- Keeps the eye of a small air cylinder 29 mm clear of the slotted bar that it hangs from.
- Bar: flat face with a slot 8.3 wide running along it; an M8 screw enters a nut in the slot.
- Eye: 16 wide and 22 across, on the same screw.
- The cylinder pulls down with 130 N at the eye's middle each time a gate is lifted.
- The screw can be tightened to about 5 kN before the slot's lips suffer.
- Indoors. 24 a year.

The pull acts 29 + 8 = 37 mm from the bar, so the joint sees 130 N × 37 mm = 4.8 N m. The clamped tube has to take that, or the M8 screw bends.

At 20 mm outside and 8.5 mm bore the face stays shut up to 5,000 × (20² + 8.5²)/(8 × 20) = 14.8 N m, three times the load. The diameter also bridges the slot: inside its chamfer, 5.3 mm rests on each lip, where a 12 mm tube would have under 2. And it stays within the eye's 22 mm.

So it is a plain tube, 29 mm long, with 0.5 mm chamfers. Aluminium is strong enough and doesn't rust against the bar. It is turned from bar and parted off, which leaves the ends square.

The model, in CadQuery:

```python
"""Top spacer."""

import cadquery as cq

P = 40
WALL_X = 1140
GATE_CYLINDER_X = 1237
EYE_W = 16

outside = 20
inside = 8.5
top = GATE_CYLINDER_X - EYE_W / 2 - WALL_X - 1.5 * P
edge = 0.5  # lead-in chamfer on every outer corner

result = (
    cq.Workplane("XY")
    .circle(outside / 2)
    .circle(inside / 2)
    .extrude(top)
    .edges("%CIRCLE")
    .chamfer(edge)
)
```
